Between a pump's motor and its casing sits this part, which closes the casing's back and houses the shaft seal; 1,500 a year. Counting forwards from the motor's face: the motor has a 114.24 spigot 3.5 high and four 3/8-16 threads at 45° on a 149.2 circle. The casing's joint face lies at 59, with a 175 register and eight M8 studs on a 192 circle, the first at 22.5°, reaching back to 36. The seal's rubber-cupped seat needs a 47.6 bore from 36 to 47; its 46 head turns from there to 74 on a 31.75 sleeve. A bronze ring, 84.09 across and 12 long, surrounds the impeller's skirt and ends at 94.5; the impeller's back turns at 97. Water presses with 10 bar, 15 under test. Leakage must run out without reaching the motor, and a casing rusted on must still come off.

Seal, ring and casing must share one axis, so the casing spigot, the ring's seat and the seal's bore are turned in one chucking. The body is grey iron, sand cast.

At 15 bar the water pushes with 1.5 x 24,050 = 36.1 kN, or 4.5 kN a stud, through a rim 13 thick. The spigot is 35.5 long, and left solid it would be a heavy lump. A dish from the motor side hollows it out and leaves 9.5 behind the impeller.

Two bridges, 62 wide, join plate and motor flange above and below, where they best carry the pump end's weight. The sides stay open: leakage runs out there, and a spanner reaches the motor screws.

An O-ring groove of 170.2 in the spigot squeezes a 3 mm cord by a fifth. Edges that rubber must pass have 30° lead-ins. Two tapped M8 holes in the rim take jacking screws that push the casing off.

The part in FreeCAD (millimetres):

```python
"""Adapter."""

import math

import FreeCAD as App
import Part
from FreeCAD import Vector

INCH = 25.4
EDGE = 0.5
LEAD = 1.5
LEAD_RISE = LEAD * math.tan(math.radians(30))
SCREW_D = 3 / 8 * INCH
SCREW_HEAD = 6
CLEARANCE = {4: 4.5, 5: 5.5, 8: 9, SCREW_D: 10.5}
FACE_R = 83.5
PILOT_D = 4.5 * INCH
FACE_BOLT_CIRCLE = 5.875 * INCH
COLLAR_END = 16
SLEEVE_L = 58
SEAT_D = 1.875 * INCH
SEAT_L = 11
SEAL_L = 27
HUB_AT = COLLAR_END + SLEEVE_L
SEAL_AT = HUB_AT - SEAL_L
SEAT_AT = SEAL_AT - SEAT_L
VOLUTE_AT = 108
SETBACK = 3  # impeller and waterway lie so far behind the volute's middle, which thickens its front wall
IMPELLER_AT = VOLUTE_AT - SETBACK
VANE_W = 8
SHROUD_T = 4
SIDE_GAP = 2.5
SHROUD_BACK = -VANE_W / 2 - SHROUD_T
RING_D = 84
RING_L = 12
FLANGE_T, PLATE_BACK, JOINT_AT, CASING_R = 13, 46, 59, 104.5
BRIDGE_R, BRIDGE_IN, BRIDGE_W = 77, 61, 62
FLANGE_BORE, RECESS_DEPTH, NUT_SEAT_R = 92, 4.5, 87
SPIGOT_D, SPIGOT_PLAY, SPIGOT_END = 175, 0.05, IMPELLER_AT + SHROUD_BACK - SIDE_GAP
GROOVE_D = 170.2
GROOVE_W = 4
GROOVE_AT = JOINT_AT + 2.5
NOSE_AT, NOSE_R, NOSE_BORE, CHAMBER_R, DISH_R, DISH_FLOOR = 30, 35, 35, 28, 74, 85  # seal housing
ADAPTER_BORE = [(RING_D / 2 + EDGE, SPIGOT_END), (RING_D / 2, SPIGOT_END - EDGE), (RING_D / 2, SPIGOT_END - RING_L),
                (CHAMBER_R, SPIGOT_END - RING_L), (CHAMBER_R, SEAL_AT), (SEAT_D / 2 + LEAD_RISE, SEAL_AT), (SEAT_D / 2, SEAL_AT - LEAD),
                (SEAT_D / 2, SEAT_AT), (NOSE_BORE / 2, SEAT_AT), (NOSE_BORE / 2, NOSE_AT)]  # ring seat, seal chamber, seal seat
SPOTFACE_D, SPOTFACE_R, SPOTFACE_AT = 50, 90.5, 12
STUDS = 8
STUD_CIRCLE = 192
STUD_D = 8


def turned(*corners):
    """A closed half section (r, z) revolved about Z; a third number rounds that corner."""
    points = [Vector(corner[0], 0, corner[1]) for corner in corners]
    edges = []
    ends = []  # where the outline reaches and leaves each corner
    for i, corner in enumerate(corners):
        point = points[i]
        if len(corner) == 2:
            ends.append((point, point))
            continue
        radius = corner[2]
        back = (points[i - 1] - point).normalize()
        ahead = (points[(i + 1) % len(points)] - point).normalize()
        half = back.getAngle(ahead) / 2
        start = point + back * (radius / math.tan(half))
        end = point + ahead * (radius / math.tan(half))
        middle = point + (back + ahead).normalize() * (radius / math.sin(half) - radius)
        edges.append(Part.Arc(start, middle, end).toShape())
        ends.append((start, end))
    for i in range(len(ends)):
        edges.append(Part.makeLine(ends[i - 1][1], ends[i][0]))
    section = Part.Face(Part.Wire(Part.sortEdges(edges)[0]))
    return section.revolve(Vector(0, 0, 0), Vector(0, 0, 1), 360)


def bridge_edges(shape, z, beyond):
    """Picks edges at height z that lie farther than `beyond` above or below the axis."""
    return [edge for edge in shape.Edges
            if abs(edge.CenterOfMass.z - z) < 0.01 and abs(edge.CenterOfMass.y) > beyond]


def cylinders(circle_r, first_angle, count, diameter, height, z=0):
    """Upright cylinders spaced evenly on a circle about Z."""
    angles = [math.radians(first_angle + i * 360 / count) for i in range(count)]
    return [Part.makeCylinder(diameter / 2, height, Vector(circle_r * math.cos(a), circle_r * math.sin(a), z))
            for a in angles]


def adapter_body():
    spigot = (SPIGOT_D - SPIGOT_PLAY) / 2
    # above and below, with a window each side
    height = JOINT_AT - FLANGE_T
    bridge = Part.makeCylinder(BRIDGE_R, height, Vector(0, 0, FLANGE_T)).common(
        Part.makeBox(BRIDGE_W, BRIDGE_R, height, Vector(-BRIDGE_W / 2, BRIDGE_IN, FLANGE_T)))
    bridge = bridge.makeFillet(3, [edge for edge in bridge.Edges if edge.BoundBox.ZLength > 1])
    flange = turned((FLANGE_BORE / 2, RECESS_DEPTH), (PILOT_D / 2, RECESS_DEPTH), (PILOT_D / 2, EDGE), (PILOT_D / 2 + EDGE, 0),
                    (FACE_R, 0), (FACE_R, FLANGE_T), (FLANGE_BORE / 2, FLANGE_T, 3))  # motor flange
    plate = turned((DISH_R, PLATE_BACK + 1), (NUT_SEAT_R - 1, PLATE_BACK + 1), (NUT_SEAT_R, PLATE_BACK),
                   (CASING_R, PLATE_BACK), (CASING_R, JOINT_AT - EDGE), (CASING_R - EDGE, JOINT_AT), (spigot, JOINT_AT),
                   (spigot, SPIGOT_END - LEAD), (spigot - LEAD_RISE, SPIGOT_END), (0, SPIGOT_END), (0, NOSE_AT),
                   (NOSE_R, NOSE_AT, 3), (NOSE_R + 2, 62, 10), (56, DISH_FLOOR, 6), (DISH_R, DISH_FLOOR, 6))  # dished back plate
    body = flange.fuse(bridge).fuse(bridge.rotated(Vector(0, 0, 0), Vector(0, 0, 1), 180))
    body = body.makeFillet(3, bridge_edges(body, FLANGE_T, BRIDGE_IN - 1))
    body = body.fuse(plate)
    foot = bridge_edges(body, PLATE_BACK + 1, BRIDGE_IN)
    head = bridge_edges(body, JOINT_AT, DISH_R - 4)  # only the arcs where the bridges' ends meet the dish wall
    return body.makeFillet(2, foot + head)


bore = turned((0, SPIGOT_END), *ADAPTER_BORE, (0, NOSE_AT))
groove = turned((GROOVE_D / 2, GROOVE_AT), (CASING_R, GROOVE_AT), (CASING_R, GROOVE_AT + GROOVE_W),
                (GROOVE_D / 2, GROOVE_AT + GROOVE_W))
spotfaces = cylinders(SPOTFACE_R, 45, 4, SPOTFACE_D, SCREW_HEAD, SPOTFACE_AT)
face_holes = cylinders(FACE_BOLT_CIRCLE / 2, 45, 4, CLEARANCE[SCREW_D], FLANGE_T)
stud_holes = cylinders(STUD_CIRCLE / 2, 180 / STUDS, STUDS, CLEARANCE[STUD_D], SPIGOT_END)
jack_holes = cylinders(STUD_CIRCLE / 2, 0, 2, STUD_D, SPIGOT_END)  # two M8 screws in these push the casing off

result = adapter_body()
for tool in [bore, groove] + spotfaces + face_holes + stud_holes + jack_holes:
    result = result.cut(tool)
Part.show(result)
```
